Inside a low-pressure hydrogen regulator, one ring has to support the spring and clamp two rubber diaphragms, each 0.4 mm thick and to be squeezed to 0.3 mm.

Datum: the flat floor of the regulator's body, inside a 19.25 mm bore.
- Small diaphragm: 10.3 mm outside, lies on the floor; its free part is 7.6 mm across.
- Cap: screwed down from above. Its end is at 4 mm; a 17 mm recess in it goes up to 6.6 mm, where the large diaphragm (16.7 mm outside, free over 14.6 mm) lies.
- Spring: 10 mm outside, 4.1 mm long when fitted, under a piston head 11.4 mm in diameter whose underside is at 5.3 mm. The piston's 4.7 mm stem runs down through the ring and the small diaphragm.
- Vent: the body has a 1 mm hole at 2.4 mm.

Cap, piston, spring and your ring must hold together as a unit before they go into the body. Spring and diaphragms together give about 4.5 N. Make 4,000 a year.

Both squeezes should come from metal stops, not from how hard someone tightens the cap. The ring therefore has a shoulder that meets the cap's end at 4 mm, and a spigot above it that stops at 6.3 mm, leaving 0.3 mm for the large diaphragm. Below, a rebate 0.3 mm deep and 10.6 mm wide takes the small one, while the rim around it lands on the body's floor.

The spigot is 17.04 mm for a light press in the 17 mm recess. That holds cap, piston and spring together as a capsule.

A 10.3 mm pocket centres the spring with its seat at 1.2 mm, which gives the 4.1 mm fitted length. Above it the bore opens to 14.6 mm, so piston head and diaphragm can move. A 1 mm cross hole at 2.4 mm lets the room breathe.

I turn it from 6061-T6 in two clampings, as these faces need close heights and are all round. The load of 4.5 N is negligible.

CAD program (build123d, mm):

```python
"""Regulator cage. Pressed into the cap, it shuts the spring in and clamps the large diaphragm; the cap's thread drives it onto the small one.
The body's floor, from which the brief counts heights, is at Z = 12 here."""

import math
from build123d import *

DRAFT = 1
CHAMBER_D = 7.6
CHAMBER_Z = 12
CAP_Z = 16
CAGE_D, CAGE_BORE, CAGE_SPIGOT_D, CAGE_PRESS, CAGE_FLOOR_Z, CAGE_TOP, VENT_D, VENT_Z = 18.6, 14.6, 17, 0.04, 13.6, 18.3, 1, 14.4
DIAPHRAGM_GAP = 0.3
SMALL_SEAT_D = 10.6
SPRING_D = 10
SPRING_Z = 13.2
SPRING_PLAY = 0.3


def tan(degrees):
    return math.tan(math.radians(degrees))


def post(d, z0, z1, at=((0, 0),), draft=DRAFT, mode=Mode.ADD):
    """Round bosses, d across at z0, that narrow toward z1 (or widen, with a negative draft)."""
    near, far = d / 2, d / 2 - abs(z1 - z0) * tan(draft)
    with Locations(*[(x, y, (z0 + z1) / 2) for x, y in at]):
        if draft:
            Cone(*((near, far) if z1 > z0 else (far, near)), abs(z1 - z0), mode=mode)
        else:
            Cylinder(near, abs(z1 - z0), mode=mode)


def bore(d, z0, z1, at=((0, 0),), draft=0):
    """Holes, d across at their mouth z0."""
    post(d, z0, z1, at, draft, Mode.SUBTRACT)


def turned(points, mode=Mode.ADD):
    """A profile of (radius, z), revolved about Z."""
    with BuildSketch(Plane.XZ) as profile:
        with BuildLine():
            Polyline(*points, close=True)
        make_face()
    return revolve(profile.sketch, Axis.Z, mode=mode)


def vent(reach):
    """Opens the spring's room to the air."""
    with BuildSketch(Plane.XZ) as hole:
        with Locations((0, VENT_Z)):
            Circle(VENT_D / 2)
    extrude(hole.sketch, reach, mode=Mode.SUBTRACT)


def cage_profile():
    spigot = (CAGE_SPIGOT_D + CAGE_PRESS) / 2
    return [(spigot - 0.3, CAGE_TOP), (spigot, CAGE_TOP - 0.3), (spigot, CAP_Z), (CAGE_D / 2, CAP_Z), (CAGE_D / 2, CHAMBER_Z)]


with BuildPart() as cage:
    turned([(0, CAGE_TOP), *cage_profile(), (0, CHAMBER_Z)])
    bore(CAGE_BORE, CAGE_TOP, CAGE_FLOOR_Z)
    bore(SPRING_D + SPRING_PLAY, CAGE_TOP, SPRING_Z)
    bore(CHAMBER_D, CHAMBER_Z, CAGE_TOP)
    bore(SMALL_SEAT_D, CHAMBER_Z, CHAMBER_Z + DIAPHRAGM_GAP)
    vent(CAGE_D / 2)

result = cage.part
```
